A wafer tray swings by hand through 90° on an upright 15 mm shaft, and must click into place at both ends. Design the piece between the shaft's two 6002 bearings (15 x 32 x 9) that does this.

Datum is the pivot axis, midway between the bearings. Their facing sides are 21 mm apart, and an end screw clamps the inner rings, 20.4 mm across, through this piece. The housing's bore is 32 mm from the lower bearing up, and the piece goes in from above. A ball plunger points at the axis at mid-height, its nose 15.2 mm away. Its 5 mm ball stands out 1.5 mm and presses with 47 to 73 N. Opposite it, a 4.5 mm hole admits a key. With the tray out, a flat on the shaft faces that hole, 7 mm from the axis and 7 mm long. Seen from above, the tray swings in clockwise.

Swung in, the tray must rest firmly on its stop. The operator should feel at least 3 N at the finger dish, 212 mm from the pivot. 40 a year.

One turned sleeve does two jobs: it spaces the bearings and carries the detent.

Its ends are 20 mm across, so they press only on the inner rings. Between them a belly of 30 mm carries the ball's track. It passes the 32 mm bore with 1 mm all round, and at 14 mm high it stays 3.5 mm off each bearing.

Two 90° conical dimples take the ball. Seen from above, the second lies 91° anticlockwise from the first, 1° past the stop, so the ball rests on its flank and keeps drawing the tray home. Leaving a dimple takes about 47 N x 16.2 mm = 0.76 N m, or 3.6 N at the finger dish.

An M4 set screw on the far side bears on the shaft's flat, so the sleeve turns with the tray. The ball never crosses its hole. The 15.1 mm bore slides over the shaft.

The ball runs over the same line at every swing, so I use 420 stainless, hardened to 50 HRC. Fillets of 0.8 mm ease the steps for hardening.

The part in OpenSCAD (millimetres):

```openscad
// Pivot spacer.

$fn = 96;
eps = 0.01;

BEARING_6002 = [15, 32, 9];
TRAY_SWING = 90;
PIVOT_SPACER = 21;
SPACER_BORE = BEARING_6002[0] + 0.1;
PIVOT_COLLAR = 20;
BELLY_D = 30;
BELLY_H = 14;
PLUNGER_BALL = 5;
PLUNGER_STROKE = 1.5;
PLUNGER_GAP = 0.2;
DETENT_LEAD = 1;
DIMPLE_TIP = BELLY_D / 2 + PLUNGER_GAP - PLUNGER_STROKE + PLUNGER_BALL / 2 * (1 - sqrt(2));
DIMPLE_DEPTH = 3;
DIMPLES = [0, TRAY_SWING + DETENT_LEAD];
SPACER_GRUB_D = 4;  // M4 set screw
EDGE = 0.3;
COLLAR_FILLET = 0.8;

function arc(x, y, r, from, to, steps = 24) =
    [for (i = [0:steps]) let (a = from + (to - from) * i / steps) [x + r * cos(a), y + r * sin(a)]];

// A shaft along z with a collar on each side of its belly; both ends are chamfered.
module stepped() {
    collar = PIVOT_COLLAR / 2;
    end = PIVOT_SPACER / 2;
    fillet_x = collar + COLLAR_FILLET;
    fillet_z = BELLY_H / 2 + COLLAR_FILLET;

    rotate_extrude()
        polygon(concat(
            [[0, -end], [collar - EDGE, -end], [collar, -end + EDGE]],
            arc(fillet_x, -fillet_z, COLLAR_FILLET, 180, 90),
            [[BELLY_D / 2, -BELLY_H / 2], [BELLY_D / 2, BELLY_H / 2]],
            arc(fillet_x, fillet_z, COLLAR_FILLET, 270, 180),
            [[collar, end - EDGE], [collar - EDGE, end], [0, end]]
        ));
}

module spacer() {
    difference() {
        stepped();

        cylinder(d = SPACER_BORE, h = PIVOT_SPACER + 2 * eps, center = true);

        // Detent dimples for the plunger's ball
        for (turn = DIMPLES)
            rotate([0, 0, turn])
                translate([0, DIMPLE_TIP, 0])
                    rotate([-90, 0, 0])
                        cylinder(r1 = 0, r2 = DIMPLE_DEPTH, h = DIMPLE_DEPTH);

        // Set screw, through the front wall only
        rotate([90, 0, 0])
            cylinder(d = SPACER_GRUB_D, h = BELLY_D);
    }
}

spacer();
```
